A rolling toy robot of about 0.52 kg stands on wheels. When it leans forward or to one side, a small foot under each toe must catch it and slide on. In normal running the feet must not touch the floor.

- Mounting: a 3.15 mm hole through the toy's base, which is 2.9 mm thick there. The base's underside is 4 mm above the floor.
- The inside of the base is open round the hole.
- Load: at worst the toy's whole weight on one foot, 5.1 N, while sliding on a hard indoor floor.
- It must not come off in a child's hands or scratch the floor.
- Two a toy, 200,000 a year.

Acetal slides well on hard floors and wears slowly, and a part this small costs almost nothing to mould.

The foot is 5 mm across and hangs 3.4 mm below the base, so 0.6 mm stays free under it. That is enough to run clear on a flat floor and small enough to catch a lean early. Its lower edge is rounded by 2.3 mm, almost to a dome, so that it rides over joints in the floor.

A 3 mm peg passes through the base and is staked over inside to a head 4.2 mm across and 0.8 mm thick. This needs no screw or glue, and the head can't be pulled back through the 3.15 mm hole. The peg is moulded longer by the head's volume: 0.8 × (4.2 / 3)² = 1.6 mm.

The model, in build123d:

```python
"""Skid. z = 0 is the base's underside, and z points up into the base. It is drawn as staked in the toy; staked = False gives it as moulded, with the longer straight peg."""

import math
from build123d import *

PIN_DRAFT = 0.55
BASE_Z = 4
SKID_LIFT = 0.6
SKID_D = 5
SKID_PEG = 3
SKID_GRIP = 2.9


def grown(points, by):
    """The corners of a polygon, moved outward."""
    flat = [Vector(p[0], p[1]) for p in points]
    turn = math.copysign(1, sum(a.cross(b).Z for a, b in zip(flat, flat[1:] + flat[:1])))
    out = []
    for k, p in enumerate(flat):
        a, b = (p - flat[k - 1]).normalized(), (flat[(k + 1) % len(flat)] - p).normalized()
        q = p + (a + b).cross(Vector(0, 0, turn)) * (by / (1 + a.dot(b)))
        out.append((q.X, q.Y, *(max(r + by * math.copysign(1, a.cross(b).Z * turn), 0.2) for r in points[k][2:])))
    return out


def outline(points, by=0.0):
    """A face from corners (x, y) or (x, y, radius)."""
    points = grown(points, by)
    with BuildSketch() as sketch:
        with BuildLine():
            Polyline(*[p[:2] for p in points], close=True)
        make_face()
        for x, y, radius in (p for p in points if len(p) > 2):
            fillet(sketch.vertices().sort_by_distance((x, y, 0))[0], radius)
    return sketch.face()


def rod(start, end, d, draft=0.0):
    """A round of diameter d at its start, widening by the draft."""
    way = Vector(end) - Vector(start)
    plane = Plane(start, z_dir=way)
    return Solid.make_cone(d / 2, d / 2 + way.length * math.tan(math.radians(draft)), way.length, plane) if draft else Solid.make_cylinder(d / 2, way.length, plane)


def turned(points):
    """A profile of (radius, z) or (radius, z, corner radius), turned about z."""
    return Solid.revolve(Plane.XZ * outline(points), 360, Axis.Z)


def upright(at, z0, z1, d, draft=0.0):
    return rod((*at, z0), (*at, z1), d, draft)


staked = True

head_d, head_h = 4.2, 0.8
with BuildPart() as stud:
    add(turned([(0, SKID_LIFT - BASE_Z), (SKID_D / 2, SKID_LIFT - BASE_Z, 2.3), (SKID_D / 2, 0), (0, 0)]))
    add(upright((0, 0), 0, SKID_GRIP + (0 if staked else head_h * (head_d / SKID_PEG) ** 2), SKID_PEG, -PIN_DRAFT))
    if staked:
        add(upright((0, 0), SKID_GRIP, SKID_GRIP + head_h, head_d))

result = stud.part
```
